A show robot's legs stand in the well of a round tub, 400 mm high, made in quarters. This is the left rear one. Children will sit on it. Positions are from the tub's centre: x left, y back, z up from the floor, in mm.

- Neighbours: the right rear quarter at x = 0, and the front one at y = 25, whose 3 mm top has a screw hole at (243, 12).
- Deck at z = 208, with M4 threads at (212, 82) and (30, 83), reached from above through the well.
- Skirt: its upper opening has a radius of 263.5 at z = 300. Inside it, four upright webs end at z = 292, between radii 257 and 290.
- Keep the well open to x = 220 and y = 85.
- Load: a 30 kg child on the rear ledge.
- Room above the ledge: 40 mm.
- Five a year.

The child's weight must reach the deck. At the outside, the 3 mm wall, 263 mm in radius, ends at z = 292 and stands on the skirt's webs. At the well, the wall runs down to the deck itself, and has two lugs with 4.5 mm holes for the deck's screws.

Between these walls, ribs 3 mm thick and 45 mm deep carry the top. With 300 N in the middle of a 163 mm span, a single rib sees 12 N m, or 12 MPa, about a quarter of what sintered PA12 bears. A cross rib ties them together.

The slot in the top lies between the ribs at x = 14 and 140. With no rib beside it, it would leave a bare strip 37 mm wide along the well. A foot that puts 300 N on the slot's edge would bend this strip with 11 N m, or about 75 MPa over the slot's length, which breaks it. So a second cross rib, 3 mm thick and 45 mm deep, runs at y = 130 between those two ribs, 2.5 mm from the slot's edge. Over its span of 126 mm the same foot gives 9.5 N m, or 9 MPa.

Ribs, walls and lugs come out in one piece from the powder, which suits five a year. A tongue reaches 19 mm under the front quarter's top and takes its screw, so the two tops stay level. The well's edge is rounded 3 mm for bare legs, and so are the outer rim, over which a sitting child's legs hang, and the horn's edges. The horn stands 1 mm inside the rim and the well's edge, so that their roundings run on past it. The other quarters' rims are asked of their designers with the same 3 mm, or their corners would stand proud at the seams. The top also has a slot of 98 × 26 mm, and a horn 32 mm high beside the well. The piece is painted.

The model, in CadQuery:

```python
"""Left tub rear."""

import cadquery as cq

PILOT = 2.3
TUB_R = 263
TUB_Z = 400
STEP_Z = 300
WELL, TUB_BLEND = [(178, -132), (228, 20), (228, 94), (-228, 94), (-228, 20), (-178, -132)], 3  # the blend is for bare legs
HORN = [(22.4, -8), (22.4, -2), (84, 32), (106, 32), (116, -8)]  # y, height over the tub's top; its feet lie below that
HORN_X, HORN_R = 229, TUB_R - 1  # 1 mm inside the well's edge and the rim, whose roundings run on past it
DECK_T = 6
LOWER_Z = 90
PILLAR_H = 106
FLOOR_Z = LOWER_Z + 2 * DECK_T + PILLAR_H
COVER_WALL = 3
LUG_T = 4
TUB_HEM, TUB_RIB, REAR_RIBS, CROSS_RIB = STEP_Z - 8, 45, (14, 140, 190), 170  # a child may sit on the tub
SLOT_RIB = 130  # carries the slot's edge on the well's side
TUB_SEAM, TUB_SCREW, TUB_LUGS = 25, (243, 12), [(212, 82), (30, 83)]


def brick(x0, x1, y0, y1, z0, z1):
    return cq.Workplane("XY").box(x1 - x0, y1 - y0, z1 - z0, centered=False).translate((x0, y0, z0))


def horn_body(grow=0):
    """The horn beside the well, or the room inside it."""
    line = [(y + grow * (y > 100), TUB_Z + grow + rise) for y, rise in HORN]
    x = HORN_X - grow
    return (
        cq.Workplane("YZ", origin=(x, 0, 0))
        .polyline(line).close().extrude(300 - x)
        .edges("|X").edges(">Z").fillet(8)
        .intersect(cq.Workplane("XY").circle(HORN_R + grow).extrude(500))
    )


w = COVER_WALL

well = (
    cq.Workplane("XY", origin=(0, 0, 100))
    .polyline(WELL).close().extrude(400)
    .edges("|Z").edges(">>Y[1]").fillet(120)
    .edges("|Z").edges("<Y").fillet(130)
    .edges("|Z").edges(">Y").fillet(10)
)
well_wall = well.faces(">Z").wires().toPending().offset2D(w).extrude(FLOOR_Z - 500, combine=False)

# The tub about the base's centre, with a rounded rim and a rounded edge around the well
tub = (
    cq.Workplane("XY", origin=(0, 0, 190))
    .circle(TUB_R).extrude(TUB_Z - 190)
    .cut(well)
    .faces(">Z").edges().fillet(TUB_BLEND)
)

# The room inside, which leaves the well's wall and the ribs
room = (
    cq.Workplane("XY", origin=(0, 0, 190 - w))
    .circle(TUB_R - w).extrude(TUB_Z - 190)
    .union(brick(-300, 300, -300, 300, 100, TUB_HEM))
    .cut(well_wall)
)
for x in REAR_RIBS:
    room = room.cut(brick(x - w / 2, x + w / 2, 0, 300, TUB_Z - TUB_RIB, TUB_Z))
room = room.cut(brick(-300, 300, CROSS_RIB - w / 2, CROSS_RIB + w / 2, TUB_Z - TUB_RIB, TUB_Z))
room = room.cut(brick(*REAR_RIBS[:2], SLOT_RIB - w / 2, SLOT_RIB + w / 2, TUB_Z - TUB_RIB, TUB_Z))
tub = tub.cut(room)

tub_slot = brick(30, 128, 134, 160, 380, 420).edges("|Z").fillet(8)
tub = tub.cut(tub_slot)

horn = (
    horn_body()
    .edges("not |X")
    .filter(lambda edge: edge.Center().z > TUB_Z)  # all along both sides, but for the four edges under the top
    .fillet(TUB_BLEND)
)
tub = tub.union(horn).cut(horn_body(-w))

# The rear part of the left half
tub = tub.intersect(brick(0.15, 300, TUB_SEAM, 300, 0, 500))

for x, y in TUB_LUGS:
    lug = (
        brick(x - 9, x + (20 if x > 100 else 9), y - 13, y + 13, FLOOR_Z, FLOOR_Z + LUG_T)
        .edges("|Z").fillet(4)
        .intersect(well_wall)
    )
    hole = cq.Workplane("XY", origin=(x, y, FLOOR_Z)).circle(4.5 / 2).extrude(LUG_T)
    tub = tub.union(lug).cut(hole)

# The tongue under the front part, with its screw's pilot hole
(x, y), under = TUB_SCREW, TUB_Z - COVER_WALL
tongue = (
    cq.Workplane("YZ", origin=(x - 5, 0, 0))
    .polyline([
        (y - 6, under),
        (TUB_SEAM, under),
        (TUB_SEAM, under + 1),
        (TUB_SEAM + 20, under + 12),
        (TUB_SEAM + 20, under - 9),
        (y - 6, under - 9),
    ])
    .close().extrude(10)
)
pilot = cq.Workplane("XY", origin=(x, y, under)).circle(PILOT / 2).extrude(-9)

result = tub.union(tongue).cut(pilot)
```
